The sheet-metal hood of a robot's moving head is open below. This part closes it round the vertical slide that comes out there. Datum: the middle of the head's back plate, at its rear face; y is forward negative, z = 0 the hood's lower edge.

- The hood is 116 mm wide and its front is at y −58. The robot's beam, which the head runs along, starts at y 3 and reaches 16.5 mm below the hood.
- M3 nuts in the hood's flanges, which are level with its lower edge: x ±49.5, y −48 and −34.
- The slide is 50 mm wide, from y −55 to −43, and moves down by 150 mm. At its end is a tool mount 88 mm wide.
- The part should come off with the tool mount in place.
- It rides on the head, so mass counts. It keeps out dust, without rubbing.
- 400 a year.

It carries no load and travels with the head, so it is a flat blank of 5052 aluminium, laser cut and 1.5 mm thick. It lies flat against the hood's lower edge and its flanges.

The plate is as wide as the hood and runs from its front to y 1.5, which leaves 1.5 mm to the beam.

A notch 52 mm wide passes the slide with 1 mm on each side and 1 mm behind it. That is close enough to keep most dust out and still doesn't rub. The notch is open to the front, where a closed window would trap the plate on the slide. With the slide lowered, the plate drops below the beam and pulls out backward past the slide.

The four 3.4 mm holes lie at x ±49.5. The tool mount ends at x ±44, so a key reaches the screws beside it.

CAD program (FreeCAD, mm):

```python
"""Head bottom plate. Here z = 0 is its underside; its upper face, at z = 1.5, lies against the hood's lower edge."""

import FreeCAD as App
import Part
from FreeCAD import Vector

CLEAR = {3: 3.4, 4: 4.5, 5: 5.5, 6: 6.6, 8: 9}
HEAD_W = 116
HEAD_Y = (-58, 64)
HEAD_T = 1.5
BOTTOM_SCREWS = [(side * 49.5, y) for side in (-1, 1) for y in (-48, -34)]
SLIDE_W = 50
SLIDE_Y = (-55, -43)


def both(size, middle=0):
    return middle - size / 2, middle + size / 2


def pad(x, y, z, r):
    """A block between limits; its edges along Z are rounded by r."""
    block = Part.makeBox(x[1] - x[0], y[1] - y[0], z[1] - z[0], Vector(x[0], y[0], z[0]))
    upright = [e for e in block.Edges if e.BoundBox.XLength < 0.001 and e.BoundBox.YLength < 0.001]
    return block.makeFillet(r, upright)


def clearance(m, length, spots):
    return [Part.makeCylinder(CLEAR[m] / 2, length, Vector(x, y, 0)) for x, y in spots]


plate = pad(both(HEAD_W), (HEAD_Y[0], HEAD_T), (0, HEAD_T), 3)
plate = plate.cut(pad(both(SLIDE_W + 2), (HEAD_Y[0] - 5, SLIDE_Y[1] + 1), (0, HEAD_T), 1))
plate = plate.cut(clearance(3, HEAD_T, BOTTOM_SCREWS))

result = plate.removeSplitter()
Part.show(result)
```
